When power fails, a sprung 5 mm pin drops beside the motor shaft of a robot's wrist joint and has to catch this part, which turns with the shaft. The pin's axis lies 26 mm from the shaft's; lifted, its tip is 2.5 mm above the face on which the part lies, and dropped, 1 mm below it. The shaft is 30 mm across, and friction washers of 38 mm outside diameter press on both faces, dry, and let the part slip at up to 0.66 N m. The solenoid's frame begins 30.5 mm from the axis. A 100 to 1 gear follows, and the joint may sink by 1° at most before it is caught. 75 are wanted a year.

The pin needs gaps to fall into and edges to stop it. Six arms give a pitch of 60°, so the joint sinks by at most 60 / 100 = 0.6°. At the pin's radius the gaps are still about 20 mm wide, so a 5 mm pin has room to drop in.

The arms are 7 mm wide and end 28.5 mm from the axis, level with the pin's far side and 2 mm short of the solenoid. Slip limits the pin's force to 0.66 / 0.026 = 25 N.

The hub is 40 mm across, 1 mm more than the washers all round, so they never run over an edge. Its 30.3 mm bore turns freely on the shaft.

I cut it from hard 301 strip, 1.52 mm thick. The strip is flat and hard as rolled, which a rubbing face needs, and the lifted pin clears it by 1 mm.

The model, in CadQuery:

```python
"""Small star wheel."""

import cadquery as cq

STAR_T, STAR_ARMS, STAR_ARM_W = 1.52, 6, 7
CLUTCH_PLAY = 0.15

journal = 30
pin_r = journal / 2 + 11
hub_r = journal / 2 + 4

star = (
    cq.Workplane("XY")
    .circle(hub_r + 1)
    .extrude(STAR_T)
    .polarArray(0, 0, 360, STAR_ARMS)
    .box(pin_r + 2.5, STAR_ARM_W, STAR_T, centered=(False, True, False))
    .edges("|Z")
    .fillet(1)
    .faces(">Z")
    .workplane(origin=(0, 0, 0))
    .hole(2 * (journal / 2 + CLUTCH_PLAY))
    .rotate((0, 0, 0), (0, 0, 1), 180 / STAR_ARMS)
)

result = star
```
